Under a robot vacuum's 40 mm roller, whose axis is 20 mm above the floor, a guard must frame the suction mouth, hold up the roller's end bush and let the robot slide over sills; owners remove it by hand to clean the roller. From the roller's axis, the tunnel's lower edge is 12.8 mm down, its front and rear walls are 23.5 mm away, and it runs, seen from the front, from 88.5 mm left to 74.6 mm right of the robot's middle; four catches, 6 mm wide and 0.9 mm proud, sit on those walls 45 mm either side of the middle, their crests about 2.7 mm below the axis. The module swings a few degrees about a pivot 36 mm ahead and 2.5 mm below, and the robot's belly ends 37.5 mm ahead, 10.5 mm below the axis; 200,000 a year.

The guard is a 2 mm ABS plate with a mouth of 150 x 35 mm. Where the roller passes the plate's upper face it is 2 × √(20² - 12.8²) = 31 mm wide, so about 2 mm stays free on each side. The sole ends up 5.2 mm above the floor.

A sill that has slid along the belly would strike a blunt front edge. The nose is therefore a ramp, rising 4.6 mm over 12 mm, or 21°. Its tip starts 0.3 mm above the belly's underside and lies almost exactly under the pivot, so it hardly moves up or down as the module swings.

Four upright lugs, 11 mm wide and 1.5 mm thick, have windows for the catches. Each bends about 0.5 mm over 10 mm to pass: 1.5 × 1.5 × 0.5/10² = 1.1 % strain, which ABS stands many times. The guard is injection moulded, with a slide at front and rear for the windows.

CAD program (CadQuery, mm):

```python
"""Roller guard, about the floor under the robot's middle. The robot drives toward -y; the roller's axis lies at y = -14.5, z = 20."""

import cadquery as cq

DRAFT = 0.6
SIDES = (-1, 1)
ROLLER = (-14.5, 20)
CHAMBER_R = 21.5
ROLLER_X = (-82.2, 70)
GUARD_LOW = 5.2
GUARD_TOP = 7.2
RAMP_X, RAMP_LENGTH, RAMP_TIP = (-85, 66), 12.4, 9.8  # the guard's nose, which slides over sills
ROLLER_END = -88.5
ROLLER_PLATE = (74.6, 76.6)
CLIP_X = (-45, 45)
CLIP_TOP = 18
MOUTH = 17.5


def oblong(x0, x1, y0, y1, corner):
    return (
        cq.Sketch()
        .push([((x0 + x1) / 2, (y0 + y1) / 2)])
        .rect(abs(x1 - x0), abs(y1 - y0))
        .reset()
        .vertices()
        .fillet(corner)
    )


def ramp_section():
    """From behind the bottom cover's edge down to the guard's sole, at 21 degrees."""
    front = ROLLER[0] - CHAMBER_R - 2.15
    tip = front - RAMP_LENGTH
    return [(tip, RAMP_TIP + 1.5), (tip, RAMP_TIP), (front - 0.4, GUARD_LOW), (front + 2, GUARD_LOW), (front + 2, GUARD_TOP), (front - 0.3, GUARD_TOP)]


y, r = ROLLER[0], CHAMBER_R + 2.15
thickness = GUARD_TOP - GUARD_LOW

plate = (
    cq.Workplane("XY", origin=(0, 0, GUARD_TOP))
    .placeSketch(oblong(ROLLER_END, ROLLER_PLATE[0] - 0.3, y - r, y + r, 2))
    .extrude(-thickness, taper=20)
)
clip_feet = (
    cq.Workplane("XY", origin=(0, 0, GUARD_TOP))
    .pushPoints([(x, y) for x in CLIP_X])
    .rect(11, 2 * r + 3.2)
    .extrude(-thickness, taper=20)
)
ramp = (
    cq.Workplane("YZ", origin=(RAMP_X[0], 0, 0))
    .polyline(ramp_section())
    .close()
    .extrude(RAMP_X[1] - RAMP_X[0])
)
mouth = (
    cq.Workplane("XY", origin=(0, 0, GUARD_LOW))
    .placeSketch(oblong(ROLLER_X[0] + 1, ROLLER_X[1] - 1, y - MOUTH, y + MOUTH, 3))
    .extrude(thickness)
)
clips = (
    cq.Workplane("XY", origin=(0, 0, GUARD_TOP))
    .pushPoints([(x, y + way * (r + 0.85)) for x in CLIP_X for way in SIDES])
    .rect(11, 1.5)
    .extrude(CLIP_TOP + 2.6 - GUARD_TOP, taper=DRAFT)
)
clip_windows = (
    cq.Workplane("XZ")
    .pushPoints([(x, CLIP_TOP + 0.1 - 3) for x in CLIP_X])
    .rect(6.6, 6)
    .extrude(60, both=True)
)

result = plate.union(clip_feet).union(ramp).cut(mouth).union(clips).cut(clip_windows)
```
